The body of our robot is a thin aluminium band, 2 mm thick, that stands round the chassis. It needs small lugs welded to its inner face so that floor plate, cover and lamp holders can be screwed to it. There are 26 on a robot, 5,200 a year, all alike.

Each lug takes one M4 screw, square to the lug, whose centre is 9 mm from the band's inner face. The thread must be metal and must survive repeated service. The parts that are screwed on have 5.2 mm holes, so small errors in welding are allowed for. There is room for 21 mm inwards from the band.

If someone lifts the robot by its body, eight lugs share the weight, about 70 N each.

With 5,200 a year and one shape, this should be a flat piece that needs no bending. I laser it from 3 mm 5052 aluminium, which welds well to the band.

A thread cut in 3 mm of soft aluminium would wear out in service. The lug has a 5.4 mm hole instead, for a pressed-in steel M4 nut. The hole is 9 mm from the band, and the lug reaches 20 mm inwards, so 11 mm of metal lies beyond the centre to hold the nut.

It is 30 mm wide at the weld and tapers to 22 mm with rounded corners. Lifting by the body bends it with 70 × 9 = 630 N mm at the root. On a section of 30 × 3 mm that is 14 N/mm², low enough even for metal softened by the weld.

CAD program (build123d, mm):

```python
"""Shell tab. The origin is the hole's centre on one face of the lug; the band's inner face is at x = -9, and tab_inset counts from its outer face."""

from build123d import *

shell_t = 2
tab_w = 30
tab_l = 20
tab_t = 3
tab_inset = 11
CLINCH = {2.5: (4.2, 6.3, 1.5), 3: (4.2, 6.3, 1.5), 4: (5.4, 7.9, 2), 5: (6.4, 8.7, 2), 6: (8.7, 11, 4)}  # hole, body, height
Z = Vector(0, 0, 1)
TOP = (Align.CENTER, Align.CENTER, Align.MAX)


def outline(plane, points, r=0):
    """A closed polygon; a third number in a point is the radius of that corner."""
    with BuildSketch(plane) as sketch:
        with BuildLine():
            Polyline(*[p[:2] for p in points], close=True)
        make_face()
        for p in points:
            if radius := p[2] if len(p) > 2 else r:
                fillet(sketch.vertices().sort_by_distance((*p[:2], 0))[0], radius)
    return sketch.sketch


def holes(plane, points, d, depth):
    """Holes that go into the piece from plane, against its z."""
    with Locations(plane), Locations(*points):
        Cylinder(d / 2, depth, align=TOP, mode=Mode.SUBTRACT)


def level(z):
    return Plane.XY.offset(z)


x0, w = shell_t - tab_inset, tab_w / 2
with BuildPart() as tab:
    extrude(outline(Plane.XY, [(x0, -w), (x0 + tab_l, -w + 4, 6), (x0 + tab_l, w - 4, 6), (x0, w)]), tab_t, dir=Z)
    holes(level(tab_t), [(0, 0)], CLINCH[4][0], tab_t)

result = tab.part
```
